The 10 mm deck of our transfer cart needs support between its cross beams near the drive end. Design one stiffener that fits all six places.

Datum is the deck's underside. The cross beams are hollow sections 200 deep with 20 mm outside corner radii, welded to the deck, and their facing sides stand 390 mm apart. The stiffeners stand 280 mm apart. Cables and drives pass underneath, so stay above the beams' undersides.

Worst case, a crane sets a load down on one narrow foot right over a stiffener: 15 t for a moment, at mid-span. The space is open to damp from below, and everything is painted with the frame. 720 a year.

A plain upright plate does this. I cut it by laser from 20 mm S235, 388 long and 180 deep. A plate of the full 390 would have no play, and beams that stand even 1 mm close would keep it out. At 388 there is 1 mm at each end for the welds to bridge.

With 147 kN at mid-span the moment is 147 x 390 / 4 = 14.3 kN m. The plate alone has a section modulus of 20 x 180² / 6 = 108,000 mm³, so it sees 133 MPa against a yield of 225 at this thickness, without counting the deck.

The depth stops where the beams' lower corner radius begins, so the whole end can be welded to a flat face. Both top corners are cut off by 25 mm. That clears the beams' upper radius and the weld between beam and deck, and leaves 155 mm of upright edge to weld.

The plate is symmetrical end for end, so it can't be fitted the wrong way round. It can go in upside down, though: the cut corners belong against the deck.

The part in CadQuery (millimetres):

```python
"""Deck rib."""

import cadquery as cq

HEAVY = 20
DRIVE_Y = -1000
BEAM_W = 150
CROSS_H = 200
BEAM_R = 20
BATTERY_Y, BATTERY_PITCH = (-85, 665), 750
TORQUE_Y = -1540
CROSS_Y = (TORQUE_Y, DRIVE_Y, *(BATTERY_Y[0] + (k - 0.5) * BATTERY_PITCH for k in range(3)))
SNIPE = 25
END_GAP = 1  # between each end of the rib and its cross beam, for the weld to bridge


def gusset(length, height, thickness):
    return (
        cq.Workplane("XY", origin=(0, -height, 0))
        .box(length, height, thickness, centered=False)
        .edges("|Z and >Y")
        .chamfer(SNIPE)
    )


def make_deck_rib():
    """Its x runs from the first beam's face."""
    length = CROSS_Y[1] - CROSS_Y[0] - BEAM_W - 2 * END_GAP
    return gusset(length, CROSS_H - BEAM_R, HEAVY).translate((END_GAP, 0, 0))


result = make_deck_rib()
```
